We need the top plate of a benchtop robot's base, 600 a year. It closes the base under a moving table and catches glue drips, which are wiped off with solvent.

Datum: middle of the width, rear end of the base; sizes in mm.
- It lies in rebates of the two sides: a recess 408 wide, 515 long and 3 deep.
- Cross members, 40 wide, support it from below at 136 and 420.
- The table's axis housing stands on it. M5 screws at 18 either side of the middle, and 4 mm dowels on the middle, pass through into both cross members.
- Hanging through it: a motor plate 58 wide, from 7 to 75; a 14 mm lead sleeve at 91, 17.7 to the left; a tension block 23.6 wide, from 444 to 504, which shifts by 2 either way.
- A self-clinching M4 earth stud sits 40 to the right, at 470. It points down, and is pressed in flush from above, since the housing covers it.

The housing presses it onto the cross members; it must not disturb the dowels' fit.

Glue and solvent decide the material: stainless 304 needs no coating that could be wiped away. A flat sheet with openings is laser work, and only the earth stud's hole is drilled in a jig.

The sheet is 3 thick, so it lies flush in the rebates. At 407.4 x 514.6 it drops in with 0.3 at each side and 0.2 at each end. It needs no screws of its own, since the housing clamps it to the cross members.

The M5 screws get 5.5 holes. The dowels get 4.5 holes, 0.25 clear all round. The sheet has 0.3 at each side, so it can shift until it touches them, but it lies loose until the housing is screwed down and gives way: the dowels alone locate the housing in the cross members.

One window, 64 x 101, takes both motor plate and lead sleeve, with 3 beside the plate. A second, 28 x 68, leaves 4 at each end of the tension block, and 2 when the block is fully shifted.

The model, in build123d:

```python
"""Deck."""

from collections import namedtuple
from build123d import *

UP = (0, 0, 1)
FRONT = (0, -1, 0)
CLEAR = {3: 3.4, 4: 4.5, 5: 5.5, 6: 6.6, 8: 9}
DOWEL_D = 4
BASE_HALF = 230
SIDE_L = 515
SIDE_W = 30
SIDE_H = 120
SIDE_Z = 25
INNER_HALF = BASE_HALF - SIDE_W
DECK_Z = SIDE_Z + SIDE_H
PLATE = 3
DECK_LAP = 4
MEMBER_BOLT = 18
UPPER_MEMBERS = (136, 420)
DECK_EARTH = (40, -470)
WEB = 5
TENSION_L = 42
TENSION_LIP = 18
Y_CENTRE = -261
Y_LEAD_HOLE = -170
TABLE_L = 98
Slide = namedtuple("Slide", "name frame motor idler carriage length clamp gauge rail rail_at blocks body carrier")
Y_AXIS = Slide("Y", Plane((0, Y_CENTRE, DECK_Z + WEB), FRONT, UP).location, -225, 225, 21, TABLE_L, 0, 39, 505, 0, (-24, 24), "frame", "table")
Y_BOLTS = [(x + Y_CENTRE, k * MEMBER_BOLT, 0) for x in UPPER_MEMBERS for k in (-1, 1)]
Y_DOWELS = [(x + Y_CENTRE, 0) for x in UPPER_MEMBERS]


def outline(points):
    """A polygon; a third number rounds that corner."""
    with BuildSketch() as shape:
        Polygon([p[:2] for p in points], align=None)
        for x, y, radius in (p for p in points if len(p) == 3):
            fillet(shape.vertices().sort_by_distance((x, y, 0))[0], radius)
    return shape.sketch


def rectangle(x0, x1, y0, y1, radius=0):
    return outline([(x, y, radius) if radius else (x, y) for x, y in ((x0, y0), (x1, y0), (x1, y1), (x0, y1))])


def rounds(points, d, mode=Mode.ADD):
    with Locations(*points):
        Circle(d / 2, mode=mode)


half = INNER_HALF + DECK_LAP - 0.3
with BuildPart() as deck:
    with BuildSketch():
        add(rectangle(-half, half, 0.2 - SIDE_L, -0.2, 1))
        # windows for the Y motor, its sensor's lead and the tension block
        add(rectangle(-32, 32, Y_CENTRE - Y_LEAD_HOLE - 16, Y_CENTRE - Y_AXIS.motor + 30, 2), mode=Mode.SUBTRACT)
        add(rectangle(-14, 14, Y_CENTRE - Y_AXIS.idler - TENSION_LIP - 4, Y_CENTRE - Y_AXIS.idler + TENSION_L + 4, 2), mode=Mode.SUBTRACT)
        rounds([(y, Y_CENTRE - x) for x, y, _ in Y_BOLTS], CLEAR[5], Mode.SUBTRACT)
        rounds([(y, Y_CENTRE - x) for x, y in Y_DOWELS], CLEAR[DOWEL_D], Mode.SUBTRACT)
        rounds([DECK_EARTH], 4, Mode.SUBTRACT)
    extrude(amount=PLATE)

result = deck.part
```
